A concave mirror, 25 mm across and 5 mm thick at its middle, swings 30° to send light from either of two lamps into a spectrophotometer, and this part holds it on a motor's upright shaft. The shaft is 5 mm across with two flats 3 mm apart and ends 6 mm above a fixed plate; the beam runs 35 mm above that plate, and the motor gives 34 N mm. At each end of the swing a 2 N pot magnet, 6 mm across and 4.5 mm high on an M3 stud, must meet a 4.2 mm steel post 7 mm tall, centred 22.1 mm to the side of the axis and 4.9 mm behind it, and the lamp cover's wall is 19 mm behind the axis; 2,000 a year are wanted, for use beside lamps of up to 30 W.

The mirror must return to exactly the same two angles, whatever play the gearbox has. The seat is a length of extruded 6063 aluminium, sawn 24 mm wide, then bored and tapped. A year's 2,000 pieces use only 48 m of profile plus saw cuts.

The section is a 7 mm thick foot with a 4 mm upright. The upright's front is 5 mm behind the shaft's axis, equal to the mirror's thickness, so the centre of the reflecting face lies on the axis and doesn't shift as it swings.

Each end has an M3 hole for a magnet, 10.5 mm behind the axis. The magnet pulls the seat onto its post with up to 2 × 10.5 = 21 N mm, which the motor's 34 N mm can break. Screwing the magnet in or out trims the angle.

A third M3 hole leads to the 5 mm bore, for a set screw on the shaft's flat. Easing it lets the mirror's height be set. Aluminium keeps the seat to about 6.7 cm³ × 2.7 g/cm³ = 18 g.

The part in FreeCAD (millimetres):

```python
"""Source seat. Z = 0 is its underside, 1 mm above the fixed plate, on the shaft's axis; +Y is behind the axis."""

import FreeCAD as App
import Part
from FreeCAD import Vector

LEFT = Vector(-1, 0, 0)


def facing(point, way):
    return App.Placement(point, App.Rotation(Vector(0, 0, 1), way))


SEAT_W = 24
SEAT_SECTION = [(-7, 0), (14, 0), (14, 7), (9, 7), (9, 44), (5, 44), (5, 7), (-7, 7)]
LIMIT_Y = 10.5
LIMITS = [facing(Vector(s * SEAT_W / 2, LIMIT_Y, 3.5), Vector(s, 0, 0)) for s in (-1, 1)]


def bore(place, d, depth):
    """A hole below a place, with its drill's point."""
    points = [(0, 0), (0, -depth - 0.3 * d), (d / 2, -depth), (d / 2, 0), (0, 0)]
    profile = Part.Face(Part.makePolygon([Vector(x, 0, z) for x, z in points]))
    hole = profile.revolve(Vector(0, 0, 0), Vector(0, 0, 1), 360)
    return hole.transformed(place.toMatrix())


section = [Vector(-SEAT_W / 2, y, z) for y, z in SEAT_SECTION]
seat = Part.Face(Part.makePolygon(section + section[:1])).extrude(Vector(SEAT_W, 0, 0))
seat = seat.cut(Part.makeCylinder(2.5, 7))
seat = seat.cut(bore(facing(Vector(-SEAT_W / 2, 0, 3), LEFT), 3, SEAT_W / 2))
for place in LIMITS:
    seat = seat.cut(bore(place, 3, 9))

result = seat
Part.show(result)
```
